This arm joins a drone's body to a motor mount and houses the speed controller. Datum: middle of the shoulder against the hull, at the level of the hull's underside; x outward, z up, mm. The hull's socket is 23.3 wide, 18.3 high and 20 deep including a 2 mm seal, centred at z 15.65. Four M3 screws come from below at x −6 and −14, y ±7.5. The motor's axis is at (134.5, 4.6). Its mount has a tenon 15 x 15, z 11.5 to 26.5, pointing 8.6° toward +y from x and ending 39 short of the axis, with M2.5 cross screws 23 short of it. The mount's shoulder, where the arm ends, is 15 short of the axis, and the motor's leads come through an 8 mm bore along the tenon. The controller is 30 x 13.5 x 5 with a 10 x 16.5 capacitor under it; its 47 x 19 metal cover is the heat sink. A plug of 10.2 x 5.2 must pass into the hull. Blades sweep below z −20. A hard landing bends the root upward with 41 N m. Hosed; 80 a year.

A hollow, bent arm with a wire passage all the way through suits nylon powder printing in PA12.

The spigot's mouth comes first. At 23 x 18 mm, less a 7 x 12 mm passage for the plug, its modulus is 1,130 mm³: 41,000 / 1,130 = 36 MPa, against about 45 for a short knock. The first screw holes open into the stretched underside and leave 762 mm³. The spigot has 0.3 mm of play above it, so the full moment can reach that row: 41,000 / 762 = 54 MPa. The root as drawn is too weak by a fifth, and the hull's socket has no room for a higher spigot. Before it is made, the spigot and the hull's socket must reach 2 mm lower, to z 4.5, with M3 x 12 screws. That leaves about 1,020 mm³ at the holes and 40 MPa, which still needs a test. It also thins the hull's floor under the spigot from 6.5 to 4.5 mm, which keeps (4.5 / 6.5)² = 48% of its bending strength; whether that floor bears the landing is still to be checked. The lead engineer has to settle spigot, socket and floor together. Until then the model below keeps the 18 mm high spigot, which fits the hull but isn't strong enough to fly. The four screws run in 8 mm inserts in two rows, so they also resist bending the other way.

The housing is 30 mm wide at the root, where controller and capacitor lie, and the arm narrows to 21.5 mm at the bend. The hollow's walls thicken outward from 3 to 5 mm as the section shrinks. A 34 x 14.5 mm window in the top lets the controller sit against its cover, which is screwed down onto two pips that hold the gasket at 1.4 mm. A 1.5 mm drain lies at the floor's lowest point. The tenon's socket has 0.3 mm of play for epoxy.

CAD program (FreeCAD, mm):

```python
"""Rear left arm."""

import math
import FreeCAD as App
import Part
from FreeCAD import Vector

MOTOR_XY = 143.5
MOTOR_SEAT_Z = 267
MOUNT_HALF = 15
MOUNT_W = 23
MOUNT_H = 20
TENON_W = 15
TENON_END = 39
TENON_STEP = 2.5
TENON_FILLET = 3.4
TENON_SCREW = 23
TENON_BORE = 8
ARM_ROOTS = {1: (38, 60), -1: (38, -68)}  # rear, front
ARM_TOP, ARM_EDGE, ARM_KNEE = 29, 3, 31
ARM_WALLS, ARM_FILLET = (3, 3.5, 4.5, 5, 5), 1.2  # from the root outward, the walls thicken as the arm narrows
HOUSING_TOP, HOUSING_ROWS = 29.6, [(0, 30, 0), (38, 27.5, 3.2), (54, 25.5, 6.2)]  # along, width, underside; the housing ends in a step
ARM_ROWS = [(54, 24, 7), (76, 21.5, 9)]
ARM_END = (21.5, 9)
SPIGOT = (18, 23, 18)
SPIGOT_Z = 15.5
SPIGOT_SCREWS = [(x, s * 7.5) for x in (-6, -14) for s in (1, -1)]  # two rows hold the arm against knocks from below and above
ARM_PASSAGE, PASSAGE_CORNER, ROOT_WALL, DRAIN_D = (7, 12), 1.5, 6, 1.5  # the passage lets an XT30 plug through
COVER_AT = 29
COVER_SCREW = 20.5
ESC_WINDOW = (34, 14.5)
GASKET_SEAT = 1.4
COVER_PIP_D = 3.8
PRINT_PLAY = 0.3
HULL_Z = 258
INSERTS = {"Arm insert": (3, 8)}
UP, DOWN = Vector(0, 0, 1), Vector(0, 0, -1)
YZ = App.Placement(Vector(0, 0, 0), App.Rotation(Vector(1, 1, 1), 120))  # x along y, y along z


def pos(x, y=0, z=0):
    return App.Placement(Vector(x, y, z), App.Rotation())


def turned(angle):
    return App.Placement(Vector(0, 0, 0), App.Rotation(UP, angle))


def peg(at, way, d, length):
    return Part.makeCylinder(d / 2, length, Vector(at), way)


def polar(r, angle, z=0):
    return Vector(r * math.cos(math.radians(angle)), r * math.sin(math.radians(angle)), z)


def outline(points, radii, place):
    """A closed wire with right-angled corners, each rounded by its radius."""
    points = [place.multVec(Vector(x, y, 0)) for x, y in points]
    corners = []
    for i, (p, r) in enumerate(zip(points, radii)):
        a = (points[i - 1] - p).normalize() * r
        b = (points[(i + 1) % len(points)] - p).normalize() * r
        corners.append((p + a, p + (a + b) * (1 - math.sqrt(0.5)), p + b))
    edges = []
    for i, (start, middle, end) in enumerate(corners):
        edges.append(Part.LineSegment(corners[i - 1][2], start).toShape())
        if radii[i]:
            edges.append(Part.Arc(start, middle, end).toShape())
    return Part.Wire(edges)


def rounded(size, radius, place):
    x, y = size[0] / 2, size[1] / 2
    return outline([(-x, -y), (x, -y), (x, y), (-x, y)], [radius] * 4, place)


def slab(wire, way):
    return Part.Face(wire).extrude(way)


MOTOR_R = MOTOR_XY * math.sqrt(2)
COVER_Z = HOUSING_TOP + GASKET_SEAT


def motor_seat(azimuth):
    return turned(azimuth) * pos(MOTOR_R, 0, MOTOR_SEAT_Z)


def arm_layout(azimuth):
    """The place of the arm's root, its length to the knee, and the angle by which it turns there."""
    x, y = ARM_ROOTS[1 if azimuth < 180 else -1]
    root = Vector(math.copysign(x, polar(1, azimuth).x), y, HULL_Z)
    run = polar(MOTOR_R - ARM_KNEE, azimuth, HULL_Z) - root
    heading = math.degrees(math.atan2(run.y, run.x)) % 360
    return App.Placement(root, App.Rotation(UP, heading)), run.Length, azimuth - heading


def mount_outline(place, play=0):
    """Block and tenon in plan, about the motor's axis."""
    w, t = MOUNT_W / 2 + play, TENON_W / 2 + play
    half = [(MOUNT_HALF + 2 + play, w), (-MOUNT_HALF - play, w), (-MOUNT_HALF - play, t), (-TENON_END - play, t)]
    radii = [0, 0, TENON_FILLET - play, 1.5 + play]
    return outline(half + [(x, -y) for x, y in reversed(half)], radii + radii[::-1], place)


def arm_sections(rows, top, walls=None):
    """The outside, or with walls the hollow."""
    return [rounded((w - 2 * wall, top - z - 2 * wall), ARM_FILLET if wall else ARM_EDGE, p * pos(0, 0, (top + z) / 2) * YZ)
            for (p, w, z), wall in zip(rows, walls or [0] * len(rows))]


def arm_passage(place):
    return rounded(ARM_PASSAGE, PASSAGE_CORNER, place)


azimuth = 45

root, length, turn = arm_layout(azimuth)
seat, knee = root.inverse() * motor_seat(azimuth), pos(length) * turned(turn)
housing, beam = ([(pos(s), w, z) for s, w, z in rows] for rows in (HOUSING_ROWS, ARM_ROWS))
hollow = [(pos(ROOT_WALL), HOUSING_ROWS[0][1] - 0.5, 0.6), housing[1], *beam, (pos(length + ARM_KNEE - TENON_END - 6), *ARM_END)]

part = Part.makeLoft(arm_sections(housing, HOUSING_TOP), True, True)
part = part.fuse(Part.makeLoft(arm_sections([*beam, (knee, *ARM_END), (knee * pos(ARM_KNEE - MOUNT_HALF), *ARM_END)], ARM_TOP), True, True))
part = part.removeSplitter()
part = part.cut(Part.makeLoft(arm_sections(hollow, ARM_TOP, ARM_WALLS), True, True))

spigot_end = pos(-SPIGOT[0], 0, SPIGOT_Z) * YZ
spigot = slab(rounded(SPIGOT[1:], 1.5, spigot_end), Vector(SPIGOT[0], 0, 0))
spigot = spigot.makeChamfer(0.6, [e for e in spigot.Edges if e.CenterOfMass.x < -SPIGOT[0] + 0.01])

added = [spigot]
cuts = [slab(arm_passage(spigot_end), Vector(SPIGOT[0] + ROOT_WALL + 1, 0, 0))]
cuts.append(peg((ROOT_WALL + DRAIN_D, 0, 0), UP, DRAIN_D, 2 * ARM_WALLS[0]))  # a drain at the floor's lowest place
for x, y in SPIGOT_SCREWS:
    cuts.append(peg((x, y, SPIGOT_Z - SPIGOT[2] / 2), UP, *[size + 1 for size in INSERTS["Arm insert"]]))
for side in (1, -1):
    screw = COVER_AT + side * COVER_SCREW
    added.append(peg((screw, 0, HOUSING_TOP), DOWN, 5.6, 6.5))
    added.append(peg((screw, 0, HOUSING_TOP), UP, COVER_PIP_D, GASKET_SEAT))
    cuts.append(peg((screw, 0, COVER_Z), DOWN, 1.7, 6.5))
window_z = ARM_TOP - max(ARM_WALLS)
cuts.append(slab(rounded(ESC_WINDOW, 1, pos(COVER_AT, 0, window_z)), Vector(0, 0, HOUSING_TOP - window_z)))
socket = mount_outline(seat * pos(0, 0, TENON_STEP - PRINT_PLAY / 2), play=PRINT_PLAY / 2)
cuts.append(slab(socket, Vector(0, 0, MOUNT_H - 2 * TENON_STEP + PRINT_PLAY)))
cuts.append(peg(seat.multVec(Vector(-TENON_END + 1, 0, MOUNT_H / 2)), seat.Rotation.multVec(Vector(-1, 0, 0)), TENON_BORE + 3, 10))
cuts.append(peg(seat.multVec(Vector(-TENON_SCREW, -MOUNT_W, MOUNT_H / 2)), seat.Rotation.multVec(Vector(0, 1, 0)), 2.8, 2 * MOUNT_W))

for shape in added:
    part = part.fuse(shape)
part = part.removeSplitter()
for shape in cuts:
    part = part.cut(shape)

result = part.removeSplitter()
Part.show(result)
```
